- Anchors a rubber end-stop pad inside the channel of a linear slide, one at each end of travel.
- It stands on a flat floor with one M3 thread, 3.6 mm deep and open below.
- The pad is 6 mm thick with a 9.6 mm hole. It must stay down without glue, yet come off by hand for replacement.
- Worst blow: 750 N sideways through the pad, centred 3 mm above the floor.
- A belt clamp passes 7.1 mm above the floor and must not touch post or screw.
- Below the floor a belt runs 7.9 mm down.
- 1,600 a year.

The post is round, so the pad can go on without being clocked, and it comes off the lathe in one chucking. 6061-T6 is ample for the load.

The stem is 10 mm across, which stretches the 9.6 mm hole by 4 % and grips the pad. The top 1.5 mm widens to an 11 mm barb, chamfered so that the pad slides over it and closes underneath. A 0.5 mm chamfer is too small for that: it starts 10 mm across, 0.4 mm wider than the hole, and the pad catches on the flat top. So the chamfer is 1 mm, which starts it at 9 mm and leaves 0.5 mm of the barb at full width. At 6 mm the post is level with the pad, 1.1 mm below the clamp.

One countersunk M3 × 10 holds it, with the head just under the top. Its tip stays about 3.8 mm above the belt. The blow tips the post about its base edge: 750 × 3 / 5 = 450 N pull in the screw. With the 750 N shear on 5 mm², the combined stress is about 270 MPa, well under a class 8.8 screw's 640 MPa.

The part in build123d (millimetres):

```python
"""Buffer post. The buffer is pushed over its barb, down onto the web."""

from build123d import *

M3_CLEAR = 3.4
M3_SINK = 6.9
BUFFER_H = 6
POST_D, BARB_D, BARB_H = 10, 11, 1.5  # the buffer is stretched 4 % on the stem
BARB_LEAD = 1  # the barb starts 9 mm across, inside the buffer's 9.6 mm hole
ON_FLOOR = (Align.CENTER, Align.CENTER, Align.MIN)
HANGING = (Align.CENTER, Align.CENTER, Align.MAX)

with BuildPart() as post:
    Cylinder(POST_D / 2, BUFFER_H, align=ON_FLOOR)
    with Locations((0, 0, BUFFER_H)):
        Cylinder(BARB_D / 2, BARB_H, align=HANGING)
        chamfer(post.edges().group_by(Axis.Z)[-1], BARB_LEAD)
        CounterSinkHole(M3_CLEAR / 2, M3_SINK / 2, counter_sink_angle=90)

result = post.part
```
